Each wheel of our indoor carrier vehicle turns about an upright axis, ±135°. This part passes the steering torque to the wheel fork, and joins the fork to the steering bearing. Heights count down from the bearing's lower face, on the steering axis.

The bearing's turning inner ring has a 55 bore and eight M5 threads on a 65 circle. Two opposite threads lie over a gap in the fork and can't be used. The ring's fixed outer part begins at 85 diameter. The fork's top lies 22 below, and six M5 screws come up through it into the free threads. The driving pinion has 18 teeth, module 2, 20°, stands 90 mm off the axis, and its teeth lie from 4 to 14 below. A fixed guard leaves 151 mm of diameter round the teeth. The wheel's 7 mm lead passes up the middle and twists there.

Torque is 28 N m, 60 at peak. The wheel's load, about 815 N, also goes through. It runs in grease. We need 240 a year.

Centre distance and module settle the teeth: 2 × 90 / 2 − 18 = 72, a 4:1 ratio. At 60 N m the tooth force is 60 / 0.072 = 833 N. Over a 10 mm face that bends a tooth with about 833 / (10 × 2 × 0.43) = 97 MPa, which plain C45 takes without hardening.

The blank is turned and drilled, then hobbed all the way round, although the wheel uses only part of the circle. Blackening and grease keep rust off.

An 80 mm hub, 22 mm long, fills the space between fork and bearing, so the wheel's load runs through solid steel and not through the teeth. At 80 it stays clear of the fixed ring. A 54.96 pilot, 3 mm high, centres the gear in the bearing. Six 5.5 mm holes let one set of screws clamp fork, gear and ring. The 36 mm bore leaves the lead room to twist, with nearly 12 mm of metal between bore and screw holes.

The part in FreeCAD (millimetres):

```python
"""Steering gear. z points up from the underside of the teeth; the bearing's lower face is at z = 14."""

import math
import FreeCAD as App
import Part
from FreeCAD import Vector

CHASSIS_Z = 225
FORK_Z = 190
STEER_MODULE = 2
STEER_TEETH = 72
STEER_FACE = 10
STEER_Z = 198
STEER_HUB = 80
SLEW_H = 15
SLEW_PILOT = 2
SLEW_INNER_PCD = 65
SLEW_Z = CHASSIS_Z + SLEW_PILOT - SLEW_H
CLEAR = {2.5: 2.9, 3: 3.4, 4: 4.5, 5: 5.5, 6: 6.6, 8: 9, 10: 11}


def polar(r, a):
    return Vector(r * math.cos(a), r * math.sin(a), 0)


def ring(pcd, count, start=0):
    """Places on a bolt circle."""
    return [polar(pcd / 2, math.radians(start + 360 * k / count)) for k in range(count)]


def disc(d, z0, z1, at=Vector()):
    return Part.makeCylinder(d / 2, z1 - z0, at + Vector(0, 0, z0))


def rims(part, z):
    """The round edges at that height."""
    return [e for e in part.Edges if isinstance(e.Curve, Part.Circle) and abs(e.CenterOfMass.z - z) < 0.01]


def gear_outline(module, teeth, backlash=0.1):
    """Involute teeth of 20 degrees, one of them on +x."""
    pitch_r = module * teeth / 2
    base, tip, root = pitch_r * math.cos(math.radians(20)), pitch_r + module, pitch_r - 1.25 * module

    def involute(r):
        return math.tan(math.acos(min(base / r, 1))) - math.acos(min(base / r, 1))

    def half(r):
        return (math.pi * module / 2 - backlash) / (2 * pitch_r) + involute(pitch_r) - involute(r)

    start, edges = max(base, root), []
    middle = (start + tip) / 2
    for k in range(teeth):
        a = math.tau * k / teeth
        rising = [polar(r, a - half(r)) for r in (start, middle, tip)]
        falling = [polar(r, a + half(r)) for r in (tip, middle, start)]
        following = polar(start, a + math.tau / teeth - half(start))
        edges.append(Part.Arc(*rising).toShape())
        edges.append(Part.makeLine(rising[-1], falling[0]))
        edges.append(Part.Arc(*falling).toShape())
        edges.append(Part.makeLine(falling[-1], following))
    return Part.Face(Part.Wire(edges))


FORK_SCREWS = [place for place in ring(SLEW_INNER_PCD, 8) if abs(place.y) > 1]  # three to each half

foot, top = FORK_Z - STEER_Z, SLEW_Z - STEER_Z

gear = gear_outline(STEER_MODULE, STEER_TEETH).extrude(Vector(0, 0, STEER_FACE))
hub = disc(STEER_HUB, foot, top)
pilot = disc(54.96, 0, top + 3)  # pilot in the bearing
pilot = pilot.makeChamfer(0.5, rims(pilot, top + 3))
gear = gear.multiFuse([hub, pilot]).removeSplitter()

bore = disc(36, foot, top + 3)
holes = [disc(CLEAR[5], foot, top, place) for place in FORK_SCREWS]
gear = gear.cut([bore] + holes)

result = gear
Part.show(result)
```
